- Holds the blade motor of a robotic mower and hangs it on the linkage that sets the cutting height.
- Datum: spindle axis, at the motor's mounting face; heights upward.
- Motor: 57 mm across and 66 mm high, with a 20 × 1.4 mm pilot, four M4 threads on a 38 mm circle and an 8 mm shaft pointing down. Its cable leaves at the top. Water must not pass the shaft; the motor's screws seal under their own heads.
- Below: a plate is screwed on at −13 mm, with four screws at 29 mm radius.
- Two links, 105.4 mm over their arms, turn on 5.94 mm pins 43 mm ahead, at heights of 102.5 and 137.5 mm. The pins have 113 mm between head and clip.
- Lift nut: two 8 mm trunnions 65 mm behind, at 118 mm height, reaching 23 mm to each side. The cup must be free to rise off them.
- A magnet, 8 × 3 mm, lies 22 mm to the right and 76 mm behind, its top at 144 mm.
- Below 70 mm everything passes through a 76 mm bellows; nothing rises above 150 mm. The plate clamps the bellows' 1.5 mm lip under the cup's foot, in a gap of 1.2 mm, so that no water enters there.
- Load: 21 N deck weight, 0.45 N·m motor torque. 10,000 a year.

The motor sits low and the linkage high, so the piece is a deep cup with its attachments at the rim. It is at most 71.6 mm across where it passes the bellows. PA6-GF30 keeps the pin seats stiff beside a warm motor. The walls are about 2.7 mm thick, with 0.6 degrees of draft for a deep core.

The floor is 3 mm thick, with a recess for the motor's pilot and a boss below for an 8 × 16 × 4 mm shaft seal. Four bosses take the plate's screws.

Two cheeks outside the links hold the pins in 5.89 mm holes, 0.05 mm under the shank, so the pins stay put and the links turn. A slide on each side of the mould forms these holes. Ribs tie the cheeks back to the cup.

Two arms reach rearward and only lie on the trunnions, so the deck can lift off. A 13 mm notch in the rim lets the cable out, and a small boss carries the magnet.

The part in build123d (millimetres):

```python
"""Motor cup, drawn about the spindle: x to the mower's left, y rearward, z up from the lawn at the highest cut.
The motor's mounting face, from which the brief counts heights, lies at z = 114."""

import math
from functools import cache
from build123d import *

SIDES = (1, -1)
WALL = 3  # the cup's floor
DRAFT, SHUT_DRAFT = 1, 4  # the second where the halves of a mould shut on each other


def polar(radius, degrees, about=(0, 0)):
    return about[0] + radius * math.cos(math.radians(degrees)), about[1] + radius * math.sin(math.radians(degrees))


DISC_Y = 338
CUT_Z = 65
CUT_LOW_Z = 20
CUP_R, CUP_Z, CUP_FLOOR_Z, CUP_SCREW_R, CUP_NOTCH = 35, (101, 258), 114, 29, 140
SPINDLE_PCD = 38
HINGE_Y = 169
HINGE_Z = 194
LINK_RISE = 35
LINK_L = 128
PIN_D = 6
STROKE = CUT_Z - CUT_LOW_Z
LINK_ANGLE = math.degrees(math.asin(STROKE / 2 / LINK_L))
KNUCKLE_Y, KNUCKLE_Z = polar(LINK_L, LINK_ANGLE, (HINGE_Y, HINGE_Z))
PIN_SHANK = PIN_D - 0.06  # the links turn on it, in reamed 6 mm holes
CHEEK_X = 53.3
KNUCKLE_SEAT_D = PIN_SHANK - 0.05
LEAD_Y = 403
NUT_Z = 232
FORK_X = 19
TRUNNION_D = 8
HEIGHT_MAGNET = (-22, 414)
MAGNET_SEAT_D = 8.15


def rounded(corners):
    """A face from corners (u, v) or (u, v, radius)."""
    with BuildSketch(mode=Mode.PRIVATE) as sketch:
        with BuildLine():
            FilletPolyline(*[c[:2] for c in corners], radius=[c[2] if len(c) > 2 else 0 for c in corners], close=True)
        make_face()
    face = sketch.sketch.face()
    return face if face.normal_at().Z > 0 else -face


def peg(d, at, z0, z1, draft=0.0):
    """An upright round of diameter d at z0 that narrows toward z1 by its draft."""
    plane, d1 = Plane((*at[:2], z0), z_dir=(0, 0, z1 - z0)), d - 2 * abs(z1 - z0) * math.tan(math.radians(draft))
    return Solid.make_cone(d / 2, d1 / 2, abs(z1 - z0), plane) if draft else Solid.make_cylinder(d / 2, abs(z1 - z0), plane)


def pilot(d, at, z0, z1):
    """The cored hole for a thread-forming screw that enters at z0."""
    return peg(d + 0.1, at, z0, z1, 0.5)


def rod(d, start, end):
    way = Vector(end) - Vector(start)
    return Solid.make_cylinder(d / 2, way.length, Plane(start, z_dir=way))


def shifted(before, here, after, by):
    """The corner of a line that runs that far to the left of the one through these three."""
    a, b = (Vector(0, 0, 1).cross(Vector(q[0] - p[0], q[1] - p[1])).normalized() for p, q in ((before, here), (here, after)))
    place, radius = Vector(*here[:2]) + (a + b) * by / (1 + a.dot(b)), here[2] if len(here) > 2 else 0
    return place.X, place.Y, radius and max(radius - math.copysign(1, a.cross(b).Z) * by, 0.5)


def inset(corners, by):
    """The corners of an outline that lies that far inside an anticlockwise one."""
    return [shifted(*three, by) for three in zip([corners[-1], *corners], corners, [*corners[1:], corners[0]])]


def stacked(levels, plane=Plane.XY):
    """A solid that runs straight from outline to outline; each level is (height, corners)."""
    return Solid.make_loft([plane.offset(z) * rounded(corners).outer_wire() for z, corners in levels], ruled=True)


def drafted(corners, z0, z1, draft=DRAFT, plane=Plane.XY):
    """A prism with that outline at z0, which narrows toward z1 by its draft."""
    return stacked([(z0, corners), (z1, inset(corners, abs(z1 - z0) * math.tan(math.radians(draft))))], plane)


def rib(start, end, z0, z1, thick=2.2, draft=0.6, plane=Plane.XY):
    """A rib from start to end in plan, that thick at its root z0."""
    a, b = Vector(*start), Vector(*end)
    side = Vector(0, 0, 1).cross(b - a).normalized() * thick / 2
    return drafted([(p.X, p.Y) for p in (a - side, b - side, b + side, a + side)], z0, z1, draft, plane)


def turned(profile, plane=Plane.XY):
    """A body of revolution from corners (radius, height) about the plane's normal."""
    return plane * Solid.revolve(Plane.XZ * rounded(profile), 360, Axis.Z)


def spaced(count, radius, start=0, about=(0, 0)):
    return [polar(radius, start + k * 360 / count, about) for k in range(count)]


def lean(height, draft=DRAFT):
    return abs(height) * math.tan(math.radians(draft))


def cable_notch():
    """The way out of the cup for the blade motor's cable."""
    return rib(polar(28, CUP_NOTCH), polar(42, CUP_NOTCH), CUP_Z[1], CUP_Z[1] - 36, 13, SHUT_DRAFT)


def height_magnet_seat():
    x, y = HEIGHT_MAGNET
    return peg(MAGNET_SEAT_D, (x, y - DISC_Y), CUP_Z[1], CUP_Z[1] - 3)


@cache
def make_motor_cup():
    (z0, z1), floor, y = CUP_Z, CUP_FLOOR_Z, KNUCKLE_Y - DISC_Y
    flare = lean(z1 - z0, 0.6)
    with BuildPart() as cup:
        add(peg(2 * CUP_R, (0, 0), z0, z1, -0.6))
        # Cheeks for the links, and two arms that only lie on the lift nut's trunnions, so that the deck rides up over humps
        x = CHEEK_X + 1.4
        for s in SIDES:
            add([rib((s * x, y - 8), (s * x, y + 18), z1, KNUCKLE_Z - 8, 3.4), rib((s * x, y + 17), (s * 33, -8), z1, KNUCKLE_Z - 7, 3.3)])
            add(rib((s * FORK_X, 28), (s * FORK_X, LEAD_Y - DISC_Y + 9), z1, NUT_Z + TRUNNION_D / 2, 3.6))
        add(peg(12, (HEIGHT_MAGNET[0], HEIGHT_MAGNET[1] - DISC_Y), z1, z1 - 5.5, 1))
        add([peg(2 * CUP_R + 2 * flare - 5.4, (0, 0), z1, floor, 0.6), peg(2 * CUP_R - 5, (0, 0), z0, floor - WALL, 1)], mode=Mode.SUBTRACT)
        add([peg(7.6, p, z0, floor - 1, -1) for p in spaced(4, CUP_SCREW_R)] + [peg(21, (0, 0), floor - 7, floor - 1, -1)])
        add([pilot(2.8, p, z0, floor - 2) for p in spaced(4, CUP_SCREW_R)] + [peg(4.4, p, floor - WALL, floor) for p in spaced(4, SPINDLE_PCD / 2, 45)],
            mode=Mode.SUBTRACT)
        add(turned([(0, floor - 7), (8, floor - 7), (8, floor - 3), (6, floor - 3), (6, floor - 1.5), (10.05, floor - 1.5), (10.05, floor), (0, floor)]),
            mode=Mode.SUBTRACT)  # 8 x 16 x 4 seal, motor pilot
        add([cable_notch(), height_magnet_seat()], mode=Mode.SUBTRACT)
        add([rod(KNUCKLE_SEAT_D, (-60, y, z), (60, y, z)) for z in (KNUCKLE_Z, KNUCKLE_Z + LINK_RISE)], mode=Mode.SUBTRACT)
    return cup.part


result = make_motor_cup()
```
